A micro servo, shaft down, opens and shuts a robot's gripper through a crank and link. The crank is to be designed. Datum: the servo's axis, with the horn along x.

- Horn: bought, two arms, screwed to the servo from below. Its arms lie under the crank and reach 16.5 mm each way. Its 7.2 mm hub points up through the crank. Pilot holes for 2.2 mm tapping screws lie at x = 14 and -14.
- Link: runs 0.2 mm above the crank. An M3 screw comes up from below through the crank and is threaded into the link. Its head is 5.5 mm across.
- The link's pin must circle at an 11 mm radius. The horn can be set on its spline at any tooth.
- Torque: 0.15 N m when the servo stalls, which puts up to 19 N into the link.
- 2,000 a year.

A plastic horn has no hole at 11 mm fit for an M3 pivot, so a flat lever is screwed to it. I cut the lever from 3 mm acrylic.

The pin stands at right angles to the horn, at (0, -11). In line with the horn, the pivot screw's head would land on the horn's arm. Set across, it stays clear of the hub and both arms, and the spline lets the assembler turn the whole crank to suit.

A bar 7 mm wide backs the horn over its full length. Two 2.4 mm holes take the tapping screws. The torque loads each with 0.15 N m / 28 mm = 5.4 N, and each also takes half of the link's 19 N, which is 9.5 N. Together that is at most 14.9 N, which presses on the acrylic with 14.9 N / (2.2 mm x 3 mm) = 2.3 MPa, a light load. A 7.5 mm hole clears the hub, inside a boss of 7 mm radius.

The arm to the pin is 8 mm wide. The force across it is 0.15 N m / 11 mm = 13.6 N, which bends it to about 2 MPa where it leaves the boss. The pin's hole is 3.2 mm, free on the screw, with 2.4 mm of acrylic round it.

The model, in CadQuery:

```python
"""Grip crank. The horn lies along x."""

from math import cos, radians, sin
import cadquery as cq

SHEET = 3
FREE_M3 = 3.2
FREE_HORN = 2.4
GAP = 0.3  # play round the horn's hub, on the diameter
HORN_HUB = 7.2
HORN_SCREWS = 14
ROD_W = 8
HORN_BOSS = 7
GRIP_CRANK, GRIP_CRANK_ANGLE, GRIP_HORN_ANGLE, GRIP_LINK_W = 11, 110, 200, 7  # the crank stays over 45 degrees from dead centre: a stalled servo puts 19 N into the link


def polar(radius, angle):
    return (radius * cos(radians(angle)), radius * sin(radians(angle)))


def horn_holes(body):
    """Seat of a servo horn: its hub and two tapping screws."""
    return (
        body.faces(">Z")
        .workplane(origin=(0, 0, 0))
        .hole(HORN_HUB + GAP)
        .pushPoints([(HORN_SCREWS, 0), (-HORN_SCREWS, 0)])
        .hole(FREE_HORN)
    )


angle = GRIP_CRANK_ANGLE - GRIP_HORN_ANGLE
pin = polar(GRIP_CRANK, angle)
horn = cq.Workplane("XY").slot2D(2 * HORN_SCREWS + GRIP_LINK_W, GRIP_LINK_W).extrude(SHEET)
arm = (
    cq.Workplane("XY")
    .center(*polar(GRIP_CRANK / 2, angle))
    .slot2D(GRIP_CRANK + ROD_W, ROD_W, angle)
    .extrude(SHEET)
)
boss = cq.Workplane("XY").circle(HORN_BOSS).extrude(SHEET)

crank = horn_holes(horn.union(arm).union(boss))
crank = crank.faces(">Z").workplane(origin=(0, 0, 0)).pushPoints([pin]).hole(FREE_M3)

result = crank
```
